Rear end piece of a 20 mm square stepper motor, 500 a year, indoor use. All depths count rearward from the stator's rear face; the whole motor end must stay within 7.7 mm.

The rotor runs with a 0.06 mm gap in the stator's 11 H7 bore, so the seat of the rear bearing (684, 9 mm outside, depth 0 to 4) must be true within 0.02 mm to whatever centres it in that bore, yet leave the bearing free to slide. Behind it lie a shim of 8.8 mm and springs of 8 mm, then an M8 × 0.5 adjuster from 4.95 to 7.45, which pushes rearward with 58 N and is set from outside.

Four M2 tie screws on a 15.4 mm square have heads 4 × 1.6 mm, which seat at 6.1 and mustn't project.

On the right, a socket 11.4 mm wide fills depth 0 to 3.4 and faces outward. Behind it a terminal board, between radii of 5.7 and 8.75 mm with a tab over the socket, reaches 4.2. Solder needs 1.4 more. The winding and its links stand out up to 2.7 mm all round, between radii of 5.7 and 8.8 mm, and the rotor ends 1.25 mm inside the stator.

Two things share this end: a precise bearing seat and a soldered board wrapped round it. A milled 6061-T6 piece, 20 mm square and 8.5 mm long, 7.7 of them behind the stator's face, holds both, with its fits masked from the anodising.

A boss 10.99 js7 across enters the stator by 0.8 mm and contains the 9 H7 seat, bored from the same side to hold 0.02 mm between the two. At worst the boss's play in the stator shifts the bearing by 0.0185 mm, the seat's error by 0.01 and the bearing's play in its seat by 0.0115: 0.04 in all, which the 0.06 mm gap allows. The seat is 5.2 mm deep from the stator's face, enough for bearing, shim and springs. The remaining 2.5 mm is tapped M8 × 0.5 for the adjuster.

The pocket round the boss is 17.8 mm across and 5.6 mm deep, which is board height plus solder room. An 11.6 mm window on the right, 4.3 mm deep, lets the socket and the board's tab out, and a slot gives its soldered legs room.

Corner recesses of 1.6 mm sink the tie screws' heads. Where they overlap the pocket, only 0.5 mm of metal remains. The screws bear outside that strip for the most part, but it is the thinnest place and should be cut last.

The part in build123d (millimetres):

```python
"""Rear bell."""

from build123d import *

WIDTH = 20
EDGE = 0.2  # edge break
LEAD_IN = 0.3
CORNER_R = 2
CLEARANCE = {2: 2.2, 2.5: 2.9}
MOTOR_L, FRONT_BELL_L, STACK_L = 38.2, 6, 24.5
REAR_BELL_L = MOTOR_L - FRONT_BELL_L - STACK_L
MOTOR_HOLES = 15.4
RECESS_FROM, RECESS_DEPTH = 5.2, 1.6  # rear corners, for the tie screws' heads
STATOR_BORE = 11
BOSS_PLAY = 0.01
BOSS_D = STATOR_BORE - BOSS_PLAY
SPIGOT_H = 0.8
POCKET_D = 17.8
MOTOR_BEARING = (4, 9, 4, 5.6)  # 684ZZ
REAR_SEAT_DEPTH = 5.2
ADJUSTER_D = 8
SOCKET_W = 11.4
SOCKET_H = 3.4
LEG_X = 7.6
LEG_ROOM_W = 3
BOARD_T = 0.8
BOARD_LIFT = SOCKET_H  # the socket stands on the stack's end face
BOARD_PLAY, SOLDER_ROOM = 0.1, 1.4  # from the board to the rear bell, in its window and in its pocket
WINDOW_DEPTH = BOARD_LIFT + BOARD_T + BOARD_PLAY
REAR_POCKET_DEPTH = BOARD_LIFT + BOARD_T + SOLDER_ROOM
SOCKET_WINDOW = SOCKET_W + 0.2
ON_FLOOR = (Align.CENTER, Align.CENTER, Align.MIN)
FROM_LEFT = (Align.MIN, Align.CENTER)


def turned(*profile):
    """A solid of revolution about Z from (radius, z) corners."""
    with BuildPart() as solid:
        with BuildSketch(Plane.XZ):
            with BuildLine():
                Polyline(*profile, close=True)
            make_face()
        revolve(axis=Axis.Z)
    return solid.part


def seat(d, depth, lead_in=LEAD_IN):
    """The room of a flat-bottomed bore with a lead-in, down from z = 0."""
    return turned((0, 0), (d / 2 + lead_in, 0), (d / 2, -lead_in), (d / 2, -depth), (0, -depth))


def bell_blank(length, pocket_depth, seat_depth):
    """An end bell from its stator face at z = 0. The bearing boss enters the stator's bore and centres it."""
    with BuildPart() as bell:
        with BuildSketch():
            RectangleRounded(WIDTH, WIDTH, CORNER_R)
        extrude(amount=length)
        chamfer(bell.edges().filter_by(Plane.XY), EDGE)
        Cylinder(POCKET_D / 2, pocket_depth, align=ON_FLOOR, mode=Mode.SUBTRACT)
        with Locations((0, 0, -SPIGOT_H)):
            Cylinder(BOSS_D / 2, SPIGOT_H + pocket_depth, align=ON_FLOOR)
        chamfer(bell.edges().group_by(Axis.Z)[0], EDGE)
        with Locations(Location((0, 0, -SPIGOT_H), (180, 0, 0))):
            add(seat(MOTOR_BEARING[1], SPIGOT_H + seat_depth), mode=Mode.SUBTRACT)  # H7, for a 684 bearing
    return bell.part


with BuildPart() as bell:
    add(bell_blank(REAR_BELL_L, REAR_POCKET_DEPTH, REAR_SEAT_DEPTH))
    with BuildSketch():  # window for the socket
        Rectangle(WIDTH, SOCKET_WINDOW, align=FROM_LEFT)
        Circle(POCKET_D / 2 - EDGE, mode=Mode.SUBTRACT)
    extrude(amount=WINDOW_DEPTH, mode=Mode.SUBTRACT)
    with BuildSketch():  # room round the socket's soldered legs
        with Locations((LEG_X, 0)):
            SlotOverall(SOCKET_WINDOW, LEG_ROOM_W, rotation=90)
    extrude(amount=REAR_POCKET_DEPTH, mode=Mode.SUBTRACT)
    with BuildSketch(Plane.XY.offset(REAR_BELL_L)):
        with GridLocations(2 * RECESS_FROM + WIDTH, 2 * RECESS_FROM + WIDTH, 2, 2):
            RectangleRounded(WIDTH, WIDTH, MOTOR_HOLES / 2 - RECESS_FROM)
    extrude(amount=-RECESS_DEPTH, mode=Mode.SUBTRACT)
    Hole(ADJUSTER_D / 2)  # tapped M8 x 0.5
    with GridLocations(MOTOR_HOLES, MOTOR_HOLES, 2, 2):
        Hole(CLEARANCE[2] / 2)

result = bell.part
```
